Four small driven wheels carry our toy robot, which weighs up to 0.75 kg loaded. That makes 400,000 a year, so keep fitting quick.

Distances run outward from the gearbox lid. A 2 mm steel axle, knurled to 2.1, ends at 10.6. The lid's pin caps and screw heads stay outside a 12 mm radius. The tyre is a soft ring, 24 outside, 19.5 bore and 7 wide, with a groove round the middle of its bore, 2 wide and 0.7 deep. Its middle must run at 5.0. From 9.5 outward the pod has a fixed arch of 2.8 radius over the axle's line; it should take the load when the robot is dropped or leaned on, but never touch in normal running. The pod's wall is at 17. A stalled drive can put 91 mN m through one wheel.

Pressing is the quickest way to fit a wheel, so the bore is 1.95 for a 2.1 knurl, a grip of 0.15. Acetal creeps, so about half of its squeeze fades with time; the rest keeps the wheel from sliding off, and the knurl's ridges stay sunk in the bore and carry the torque. The bore is 9.1 deep and its floor stops on the axle's end, which sets the tyre's middle at 5.0 without a gauge. A 1 mm vent lets the air out.

At 91 mN m the knurl pushes with 91 / 1.05 = 87 N over about 60 mm² of bore, or 1.4 MPa.

The rim has a radius of 10, so the tyre is stretched by 2.5 %. A bead 0.7 high and 2 wide fits its groove and keeps it from walking off. A 1.6 web joins rim and hub; the mould parts round the bead.

A stub 4.4 across runs on to 12.0, under the arch, with 0.6 of clearance. It touches only when a knock bends the axle.

The model, in FreeCAD:

```python
"""Wheel. Z runs outward from the tyre's middle, which is 5.0 from the gearbox lid.
WHEEL_MID and MOTOR_FACE count from the pod's seam, 3.5 inward of the lid's outer face."""

import FreeCAD as App
import Part
from FreeCAD import Vector
from math import radians, tan

THIN = 1.6
WHEEL_WIDE = 7
WHEEL_MID = 8.5
RIM_R = 10
BEAD_HIGH = 0.7
BEAD_WIDE = 2
WHEEL_HUB_D = 5.4
STUB_AXLE_D = 4.4
STUB_AXLE_LONG = 3.5
VENT_D = 1
MOTOR_FACE = -10.5
PRESS_D = 1.95
AXLE_LONG = 24.6
WHEEL_FLOOR = AXLE_LONG + MOTOR_FACE - WHEEL_MID


def lean(height, draft):
    """How far a drafted wall moves over that height."""
    return height * tan(radians(draft))


def turned(corners):
    """A profile of (radius, height) turned about Z."""
    points = [Vector(r, 0, z) for r, z in corners]
    profile = Part.Face(Part.makePolygon(points + points[:1]))
    return profile.revolve(Vector(0, 0, 0), Vector(0, 0, 1), 360)


def stopped_bore(mouth, floor, end):
    """A press bore whose floor stops the shaft's end, with a lead-in and a vent."""
    bore = Part.makeCylinder(PRESS_D / 2, floor - mouth, Vector(0, 0, mouth))
    lead_in = Part.makeCone(PRESS_D / 2 + 0.25, PRESS_D / 2 - 0.05, 0.3, Vector(0, 0, mouth))
    vent = Part.makeCylinder(VENT_D / 2, end - floor, Vector(0, 0, floor))
    return bore.multiFuse([lead_in, vent])


def make_wheel():
    half, hub, bead = WHEEL_WIDE / 2, WHEEL_HUB_D / 2, BEAD_WIDE / 2
    side = [(0, half), (hub - 0.05, half), (hub, THIN / 2), (RIM_R - 1.5, THIN / 2), (RIM_R - 1.45, half),
            (RIM_R - lean(half - bead, 1), half), (RIM_R, bead), (RIM_R + BEAD_HIGH - 0.02, bead - 0.3)]
    wheel = turned([(r, -z) for r, z in side] + [(RIM_R + BEAD_HIGH, 0)] + side[::-1])

    end = half + STUB_AXLE_LONG
    stub = Part.makeCone(STUB_AXLE_D / 2, STUB_AXLE_D / 2 - lean(STUB_AXLE_LONG, 1), STUB_AXLE_LONG,
                         Vector(0, 0, half))
    stub = stub.makeFillet(0.4, [e for e in stub.Edges if e.CenterOfMass.z > end - 0.01])

    wheel = wheel.fuse(stub).removeSplitter()
    return wheel.cut(stopped_bore(-half, WHEEL_FLOOR, end)).removeSplitter()


result = make_wheel()
Part.show(result)
```
